The aerial on our surface vehicle folds down on a pivot. Two identical uprights hold that pivot, one either side of a 10 mm thick link; 40 a year.

Measure from the top of the foot plate, at the middle of the upright's slot. The pivot is an M4 screw, 100 mm up and 14 mm further out from the hull. The foot is stainless steel, 3 mm thick, with a slot of 8.4 x 3.4 mm for each upright. It lies on a plastic deck, so nothing may stick out below it. The upright will be fixed there for good.

Worst case: somebody knocks the aerial's tip sideways, along the pivot screw, with 20 N at 275 mm above the foot. Salt spray all year.

A flat profile does the whole job, so I laser-cut it from 3 mm stainless 316, which can be welded to the foot and stands salt spray.

The knock gives 20 x 275 = 5,500 N mm. Shared by two blades 14 mm wide, each with a section modulus of 14 x 3² / 6 = 21 mm³, that is about 130 MPa at the root. Annealed 316 yields at about 205.

A tab 8 mm wide drops into the foot's slot and places the blade for welding. It is 2.5 mm long, so it ends 0.5 mm short of the foot's underside. The edges run in 420 mm arcs up to the offset pivot, where a round head of 7 mm radius surrounds a 4.5 mm hole.

The model, in CadQuery:

```python
"""Antenna blade, drawn lying flat: X points out from the hull, Y up from the top of the foot plate, and Z through the thickness from one face."""

import cadquery as cq

DECK_Z = 260
TIE_R = 312
STRIP_T = 3
CLEAR = {3: 3.4, 4: 4.5, 5: 5.5, 6: 6.6}  # ISO 273 medium
BLADE_W, BLADE_TAB_W, BLADE_ARC_R = 14, 8, 420
PIVOT_R, PIVOT_Z = 326, 363

lean, rise, half, tab = PIVOT_R - TIE_R, PIVOT_Z - DECK_Z - STRIP_T, BLADE_W / 2, BLADE_TAB_W / 2
blade = (
    cq.Workplane("XY")
    .moveTo(-half, 0)
    .lineTo(-tab, 0)
    .lineTo(-tab, 0.5 - STRIP_T)
    .lineTo(tab, 0.5 - STRIP_T)
    .lineTo(tab, 0)
    .lineTo(half, 0)
    .radiusArc((lean + half, rise), -BLADE_ARC_R)
    .threePointArc((lean, rise + half), (lean - half, rise))
    .radiusArc((-half, 0), BLADE_ARC_R)
    .close()
    .moveTo(lean, rise)
    .circle(CLEAR[4] / 2)
    .extrude(STRIP_T)
)

result = blade
```
